A quadcopter's battery is strapped onto a flat carbon roof, and in hard manoeuvres it slides or chafes. Design the layer between them. Positions are in mm from the frame's centre, x forward.

- Battery: up to 250 g, pressing with 25 N in a pull-out.
- Screw heads stand on the roof at (32, ±11.8) and (-26, ±14), 5.7 across and 1.65 high. The battery must not touch them, and they must stay reachable with the layer in place.
- The roof is 36 wide at x = 0 and widens to 42 at x = 14 and x = -13. The layer may not overhang it there, since a 20 wide strap passes.
- Five lightening windows in the roof, between x = -40 and 30, are to stay open; their outlines are given with the roof.
- It has to stay put when the battery is changed outdoors, in damp or dust.
- Quantity: 3,000 a year.

Grip and a soft seat call for rubber. I take EPDM, which stands weather, as sheet with an adhesive back, so that the pad stays on the roof when the battery comes off.

The screw heads set the thickness: 2.5 mm puts the battery 0.85 mm above their 1.65 mm. Instead of covering the heads, the outline steps around all four with at least 0.7 mm of gap, so a key reaches them with the pad in place.

Where the strap passes, the pad follows the roof's own edge, including the waist, and leaves no overhang for it to peel up. Behind the rear screws, clear of the strap, its two corners stand out past the roof by up to 0.8 mm. It is about 77 mm long and repeats the five windows exactly, which saves mass where there is nothing below to stick to.

Every edge is a plain vertical cut with rounded corners. A steel-rule die can therefore cut outline and windows in one stroke, and at 3,000 a year that is quicker than cutting each pad along its outline.

The model, in build123d:

```python
"""Battery pad."""

from build123d import *

PAD_T = 2.5


def flipped(corners):
    return [(x, -y, r) for x, y, r in reversed(corners)]


def whole(half):
    """The left half of an outline, front to rear, closed by its mirror image."""
    return half + flipped([corner for corner in half if corner[1]])


DECK_EDGE = [(14.5, 21.2, 6), (0.5, 16.5, 28), (-13, 21.3, 5)]  # the strap lies in this waist
DECK_SIDE_WINDOW = [(10.5, 14.6, 1), (-1, 12, 28), (-13.7, 15.8, 1.2), (-18.8, 13.3, 1), (-10.3, 3.4, 1.5), (4, 3.4, 1.5)]
DECK_FRONT_WINDOW = [(30.2, 3.2, 1), (22.3, 12.6, 1.5), (8.2, 3.2, 1.2)]
DECK_WINDOWS = [whole([(-14.5, 0, 1), (-21, 8, 1.2), (-40, 0, 1.2)]),
                DECK_SIDE_WINDOW, flipped(DECK_SIDE_WINDOW), DECK_FRONT_WINDOW, flipped(DECK_FRONT_WINDOW)]
PAD_OUTLINE = whole([(34.6, 0, 20), (34, 7.8, 1), (28.2, 8.8, 3), (28.4, 16.3, 1), *DECK_EDGE, (-22.3, 17.2, 1), (-22, 10.5, 3), (-28.5, 10, 3), (-30.7, 15.5, 1),
                     (-41, 15.2, 1.5), (-41.3, 11, 0.6), (-39.3, 9.7, 0.6), (-42, 4, 5)])


def profile(corners):
    """A sketch with the given corners, each rounded by its own radius."""
    with BuildSketch() as sketch:
        Polygon(*[(x, y) for x, y, _ in corners], align=None)
        for x, y, radius in corners:
            if radius:
                fillet(sketch.vertices().sort_by_distance((x, y, 0))[0], radius)
    return sketch.sketch


UP = (0, 0, 1)

with BuildPart() as pad:
    extrude(profile(PAD_OUTLINE), PAD_T, dir=UP)
    for window in DECK_WINDOWS:
        extrude(profile(window), PAD_T, dir=UP, mode=Mode.SUBTRACT)

result = pad.part
```
